- This plate carries the inner ends of a robot's right track unit and lies flat on the hull's side wall, which begins 45 mm above the glass.
- Positions are y forward from the hull's middle and z up from the glass, in mm.
- Drive shaft at (240, 76.8): a housing with a 38 mm spigot passes through, with four M5 screws on a 50 mm circle.
- Idler axle at (-239.2, 57.7): its 12 mm end slides 8 mm each way along y. An M4 screw from the rear pulls it, in line with a cross thread 4 mm below the plate's track face.
- Roller axles, M6: y ±48.5 and ±145.5, z 38.5.
- Spacer rods, M6: y -155, -5 and 145, z 85.
- Hull threads, M6: y -170, -85 and 0, z 66.
- Track tension puts up to 1.8 kN between shaft and idler axle.
- Wet, outdoors. 300 a year.

Everything on this plate is a hole at a given place, so it is a flat laser-cut blank in 6061, with the accurate holes finished by machining. The thickness comes from the M4 tensioning screw. Its 4.5 mm hole runs inside the plate from the rear edge to the axle slot, and 8 mm leaves 1.75 mm of metal on each side.

The roller screws sit at z 38.5, below the hull, so their heads may stand proud. The spacer screws at z 85 lie against the hull wall, so those three holes are countersunk on that face.

Four 40 mm square windows take out about 0.13 kg. At the weakest section, through a window and a roller hole, about 210 mm² remains, and 1.8 kN gives 9 MPa in plain compression. The lower edge is 28 mm above the glass. The top rises from 95 mm at the rear to 110 mm at the front, to go round the shaft housing. Powder coating finishes it, with the spigot's hole and the axle slot masked: each has only 0.2 mm of play, and a coat of 0.06 to 0.1 mm a side would take most or all of it.

The part in CadQuery (millimetres):

```python
"""Inner plate. x runs forward from the hull's middle and y up from the glass (the brief's y and z); z = 0 is the face toward the hull."""

import math
import cadquery as cq

CLEAR = {3: 3.4, 4: 4.5, 5: 5.5, 6: 6.6}  # clearance holes for metric screws, by thread size
SUNK_HEAD = 2.24  # countersunk head, in thread diameters
BELT_PITCH = 10
BELT_BACK = 1
BELT_LAND = 1
TOOTH_H = 2.5
DRIVE_TEETH, IDLER_TEETH = 42, 30
TREAD_T = 9
DRIVE_R, IDLER_R = (n * BELT_PITCH / (2 * math.pi) for n in (DRIVE_TEETH, IDLER_TEETH))  # pitch radii
DRIVE_Y, DRIVE_Z, IDLER_Z = 240, DRIVE_R + BELT_BACK + TREAD_T, IDLER_R + BELT_BACK + TREAD_T
WHEELBASE = 479.24  # closes the 1320 belt
IDLER_Y = DRIVE_Y - WHEELBASE
INNER_T = 8
PLATE_BOTTOM = 28
PLATE_TOP = 95
INNER_TOP = 110
PLATE_REAR = -270
WINDOW_Y, WINDOW = (-122, -46, 45, 95), 40  # lightening the inner plate
FRAME_SCREW_Y, FRAME_SCREW_Z = (-170, -85, 0), 66  # it is screwed to the hull from outside, here and round the drive shaft
ROLLER_D = 50
ROLLER_Y = [97 * (k - 1.5) for k in range(4)]
ROLLER_Z = TREAD_T + BELT_BACK + BELT_LAND + TOOTH_H + ROLLER_D / 2
SPACER_Y, SPACER_Z = (-155, -5, 145), 85
AXLE_SLOT = 12.2
TAKE_UP = 8
DRAW_AT = 4
HOUSING_D = 60
SPIGOT_D = 38
HOUSING_PCD = 50
PILOT_HOLE = SPIGOT_D + 0.2

front = DRIVE_Y + HOUSING_D / 2 + 4
plate = (
    cq.Workplane("XY")
    .polyline([(PLATE_REAR, PLATE_BOTTOM), (front, PLATE_BOTTOM), (front, INNER_TOP), (PLATE_REAR, PLATE_TOP)])
    .close()
    .extrude(INNER_T)
    .edges("|Z and <X")
    .fillet(10)
    .edges("|Z and >X and <Y")
    .fillet(40)
    .edges("|Z and >X and >Y")
    .fillet(30)
)

axle_slot = (
    cq.Workplane("XY")
    .pushPoints([(IDLER_Y, IDLER_Z)])
    .slot2D(2 * TAKE_UP + AXLE_SLOT, AXLE_SLOT)
    .extrude(INNER_T)
)
windows = (
    cq.Workplane("XY")
    .pushPoints([(y, DRIVE_Z - 6) for y in WINDOW_Y])
    .rect(WINDOW, WINDOW)
    .extrude(INNER_T)
    .edges("|Z")
    .fillet(8)
)
screw_holes = (
    cq.Workplane("XY")
    .pushPoints([(y, ROLLER_Z) for y in ROLLER_Y] + [(y, FRAME_SCREW_Z) for y in FRAME_SCREW_Y])
    .circle(CLEAR[6] / 2)
    .extrude(INNER_T)
)
housing_holes = (
    cq.Workplane("XY", origin=(DRIVE_Y, DRIVE_Z, 0))
    .circle(PILOT_HOLE / 2)
    .polarArray(HOUSING_PCD / 2, 45, 360, 4)
    .circle(CLEAR[5] / 2)
    .extrude(INNER_T)
)
draw_hole = (  # for the draw screw
    cq.Workplane("YZ", origin=(PLATE_REAR, IDLER_Z, INNER_T - DRAW_AT))
    .circle(CLEAR[4] / 2)
    .extrude(IDLER_Y - PLATE_REAR)
)

plate = plate.cut(axle_slot).cut(windows).cut(screw_holes).cut(housing_holes).cut(draw_hole)

result = (
    plate.faces("<Z")
    .workplane(origin=(0, SPACER_Z, 0))
    .pushPoints([(y, 0) for y in SPACER_Y])
    .cskHole(CLEAR[6], 6 * SUNK_HEAD, 90)
)
```
